- End plate on a moving carriage, to which the flat end frame of a pleated way cover sticks.
- Datum: y back from the front of the carriage plate, z up from the top of the carriage's shelf.
- Fixed to the shelf's end face: 15 thick, from y = -25 to 244.
- Cover frame: an upside-down U, 32 deep, from y = -27 to 244. Its front leg hangs to z = -233, its rear leg to -90.
- A 2 mm skirt lies over the plate's front edge.
- It travels over a fixed beam: back face at y = 210, rack on top up to z = -36, end stops in front out to y = 7. A drag chain runs behind from y = 247.
- Load: the pull of the folds.
- 30 a year, dusty air.

The plate has to back the cover's frame all round and yet pass over everything on the beam, so it takes the frame's own U shape. The gaps are small: 4 mm over the rack, 2 mm before the end stop, 2 mm behind the beam and 3 mm to the chain. A plain rectangle couldn't pass the beam at all.

The front leg is 30 wide and not 32, because the skirt takes the other 2. The top bar and the rear leg are the full 32.

The folds pull lightly, so 4 mm aluminium sheet is stiff enough for a leg 233 long. It also takes a countersink for M4 with metal left beneath. Two such screws, 150 apart, go into the shelf's end. Their heads lie flush, so the frame sticks to a flat face.

Laser cutting gives the outline, with all corners rounded to 2. Then the holes are drilled and countersunk, and the plate is tumbled and anodised.

The part in CadQuery (millimetres):

```python
"""Left bellows plate."""

import cadquery as cq

SHEET = 2
GUIDE_TOTAL = 30
BEAM_FRONT = 470
BELLOWS_FRONT = 393
BELLOWS_BACK = 664
BELLOWS_Z = (1247, 1480)
BELLOWS_HEM = 1390
PLEAT = 32
CARRIAGE_PLATE = (330, 20, 500)
CARRIAGE_Y = BEAM_FRONT - GUIDE_TOTAL - CARRIAGE_PLATE[1]
SHELF_T, SHELF_BACK = 15, BELLOWS_BACK - CARRIAGE_Y
SKIRT_Y = BELLOWS_FRONT - CARRIAGE_Y
BELLOWS_PLATE_T = 4
CLEARANCE = {3: 3.4, 4: 4.5, 5: 5.5, 6: 6.6, 8: 9, 10: 11}


def make_left_bellows_plate():
    front, foot, hem = SKIRT_Y + SHEET, BELLOWS_Z[0] - BELLOWS_Z[1], BELLOWS_HEM - BELLOWS_Z[1]
    outline = [
        (front, 0),
        (front, foot),
        (SKIRT_Y + PLEAT, foot),
        (SKIRT_Y + PLEAT, -PLEAT),
        (SHELF_BACK - PLEAT, -PLEAT),
        (SHELF_BACK - PLEAT, hem),
        (SHELF_BACK, hem),
        (SHELF_BACK, 0),
    ]
    plate = cq.Workplane("YZ").polyline(outline).close().extrude(BELLOWS_PLATE_T).edges("|X").fillet(2)

    # countersunk screws, heads to the left
    d = 4
    left_face = cq.Plane(origin=(0, 0, -SHELF_T / 2), xDir=(0, 1, 0), normal=(-1, 0, 0))
    return (
        plate.copyWorkplane(cq.Workplane(left_face))
        .pushPoints([(y, 0) for y in (50, 200)])
        .cskHole(CLEARANCE[d], 2 * 1.12 * d, 90)
    )


result = make_left_bellows_plate()
```
